From a post under a ceiling carriage, a level rod reaches inboard and carries a hose hanger. Design the rod; we build 60 stands a year.

Measure from the post's axis. The post's inboard wall lies between 35 and 40 mm and has a 22.2 mm hole; the rod is held there. The free end must reach 855 mm. The hanger has a 22.2 mm cross bore, weighs 0.7 kg and is clamped by an M6 set screw 355 mm from the axis. Assume someone pulls it down with 100 N.

A push-in plug should close the free end. The rod is in plain view, painted, and must not sag noticeably.

Both bores are 22.2 mm, so the rod is 22 mm outside. A tube with a 2 mm wall weighs 0.8 kg over its length and takes a standard ribbed plug in the free end.

It is sawn 820 mm long: from 35 mm, level with the inside of the post's wall, to 855 mm. The weld then has the whole 5 mm wall to locate the rod.

The hanger acts 315 mm from the wall. The 100 N pull makes 31.5 Nm there, and the weight of rod and hanger about 5 Nm more. Over a section modulus of 577 mm³ that is 64 MPa, well within S235. Under its own weight and the hanger's, the free end sags by about 0.6 mm, which nobody will see. No holes are needed, since the set screw bears on the plain surface.

CAD program (OpenSCAD, mm):

```openscad
// Arm rod. Z runs along it toward the post, whose axis lies at z = 845; the free end is at z = -10.

$fn = 96;

TUBE_T = 2;
POST_X = 845;
POST = 80;
POST_T = 5;
ROD_D = 22;
ROD_END = -10;

eps = 0.01;

zs = [ROD_END, POST_X - POST / 2 + POST_T];

// A cylinder between two heights.
module rod(d, zs) {
    translate([0, 0, min(zs)])
        cylinder(d = d, h = abs(zs[1] - zs[0]));
}

difference() {
    rod(ROD_D, zs);
    rod(ROD_D - 2 * TUBE_T, [zs[0] - eps, zs[1] + eps]);
}
```
